- Joins a bearing housing to the underside of an arm's end flange, so that the wrist comes off as a unit.
- Datum: the upper face and the wrist's axis.
- Above: a flat flange, 220 mm across, with eight M10 bolts on a 188 mm circle. It lies against the whole upper face.
- Below: the housing, 150 mm in outside diameter, with eight M8 threads 22 mm deep on a 130 mm circle, set half a pitch from the bolts. The two must be concentric.
- The housing's turning spindle stands 6.5 mm above its end, with a locknut 92 mm across.
- Hanging load: 2.4 kN and 0.56 kN m.
- Indoors, dusty. 60 a year.

Both screw circles have to pass through one plate, and nothing may stand above its upper face. The M8 screws are therefore countersunk from above. The worst one pulls 2.4 kN / 8 + 4 × 0.56 kN m / (8 × 130 mm), about 2.5 kN, which is light work for M8.

The plate is 15.88 mm S235. A recess 3 mm deep and 150.1 mm wide underneath centres the housing. Between the recess and the foot of each countersink 8.4 mm of steel remains.

The bore is 101.6 mm, which clears the locknut by 4.8 mm all round. Above the recess the plate is 12.9 mm thick, so the spindle's end turns with 6.4 mm to spare under the upper flange.

The disc is laser-cut. The recess is turned, because it sets the wrist's axis, and the screw holes are drilled and countersunk.

The part in build123d (millimetres):

```python
"""Wrist flange, drawn upside down: its upper face lies on z = 0, and the recess is on top."""

from collections import namedtuple
from math import cos, radians, sin
from build123d import *

T16 = 15.88
CLEAR = {5: 5.5, 6: 6.6, 8: 9, 10: 11, 12: 13.5, 16: 17.5, 20: 22}
SINK = 2.24  # ISO 10642 head, in thread diameters
PILOT_PLAY = 0.1
LEAD = 0.5  # lead-in chamfer
Kit = namedtuple("Kit", "name bore outside width cup shoulder head seal hollow nut_d nut_h tab key corner fillet")  # the cone's corner clears the fillet at the spindle's shoulder
SMALL = Kit("32014", 70, 110, 25, 19, 101.6, 90, 12, 31.75, 92, 12, 1.5, 8, 1.5, 1.2)  # ISO 355 bearing, KM14 nut, MB14 washer
Bolting = namedtuple("Bolting", "thread count circle deep")  # the screws in a spindle's head
WRIST_BOLTING = Bolting(10, 8, 68, 20)
Swivel = namedtuple("Swivel", "kit outside mouth gap nut_room head_length bolting")
RECESS = 3
WRIST_GAP = 5
WRIST_SWIVEL = Swivel(SMALL, 150, 26, 40, 11, 26 + WRIST_GAP + RECESS, WRIST_BOLTING)
WRIST_CIRCLE = 130
WRIST_FLANGE_D = 220
WRIST_FLANGE_CIRCLE = 188
DOWN = (Align.CENTER, Align.CENTER, Align.MAX)


def ring(circle, count, start=0):
    """Places on a bolt circle."""
    return [polar(circle / 2, start + 360 * k / count) for k in range(count)]


def polar(radius, angle):
    return radius * cos(radians(angle)), radius * sin(radians(angle))


def seat(origin, z_dir=(0, 0, 1), x_dir=None):
    """A place, by its origin and the ways of its z and x."""
    return Location(Plane(origin, x_dir=x_dir, z_dir=z_dir))


def on_face(points, z, way=1):
    """Places on a level face that looks up (1) or down (-1)."""
    return [seat((x, y, z), (0, 0, way), (1, 0, 0)) for x, y in points]


def outline(*corners):
    """A sketch polygon; a third number rounds that corner."""
    face = Face(Wire.make_polygon([corner[:2] for corner in corners]))
    for corner in corners:
        if len(corner) > 2:
            face = face.fillet_2d(corner[2], [face.vertices().sort_by_distance((*corner[:2], 0))[0]])
    add(face)


def section(*corners):
    """A half section (radius, z) to revolve; a third number chamfers that corner."""
    points = []
    for k, corner in enumerate(corners):
        here = Vector(corner[:2])
        beside = (corners[k - 1], corners[(k + 1) % len(corners)])
        points += [here + (Vector(other[:2]) - here).normalized() * corner[2] for other in beside] if len(corner) > 2 else [here]
    add(Face(Wire.make_polygon(points)))


def cut_out(points, diameter):
    """Round holes in a sketch."""
    with Locations(*points):
        Circle(diameter / 2, mode=Mode.SUBTRACT)


def drill(places, diameter, deep):
    with Locations(*places):
        Cylinder(diameter / 2, deep, align=DOWN, mode=Mode.SUBTRACT)


def countersink(places, thread, deep):
    drill(places, CLEAR[thread], deep)
    with Locations(*places):
        Cone(CLEAR[thread] / 2, SINK * thread / 2, (SINK * thread - CLEAR[thread]) / 2, align=DOWN, mode=Mode.SUBTRACT)


def cut_recess(diameter, z):
    """A pilot for a housing or spindle in the face at z, with its lead-in."""
    with BuildSketch(Plane.XZ) as sketch:
        section((0, z - RECESS), (diameter / 2, z - RECESS), (diameter / 2, z - LEAD), (diameter / 2 + LEAD, z), (0, z))
    revolve(sketch.sketch, Axis.Z, mode=Mode.SUBTRACT)


WRIST_BOLTS = ring(WRIST_FLANGE_CIRCLE, 8, 22.5)
WRIST_SCREWS = ring(WRIST_CIRCLE, 8)
diameter = WRIST_FLANGE_D
bore = SMALL.shoulder
thickness = T16
holes = [(WRIST_BOLTS, CLEAR[10])]
sunk = (WRIST_SCREWS, 8, -1)
recess = WRIST_SWIVEL.outside + PILOT_PLAY
ear = None
heading = 0

with BuildPart() as plate:
    with BuildSketch():
        Circle(diameter / 2)
        if ear:
            with Locations(Rot(0, 0, heading)):
                outline(*[(x, -y, *rest) for x, y, *rest in ear], *ear[::-1])
        Circle(bore / 2, mode=Mode.SUBTRACT)
        for points, hole in holes:
            cut_out(points, hole)
    extrude(amount=thickness)
    if recess:
        cut_recess(recess, thickness)
    if sunk:
        points, thread, way = sunk
        countersink(on_face(points, thickness * (way > 0), way), thread, thickness)

result = plate.part
```
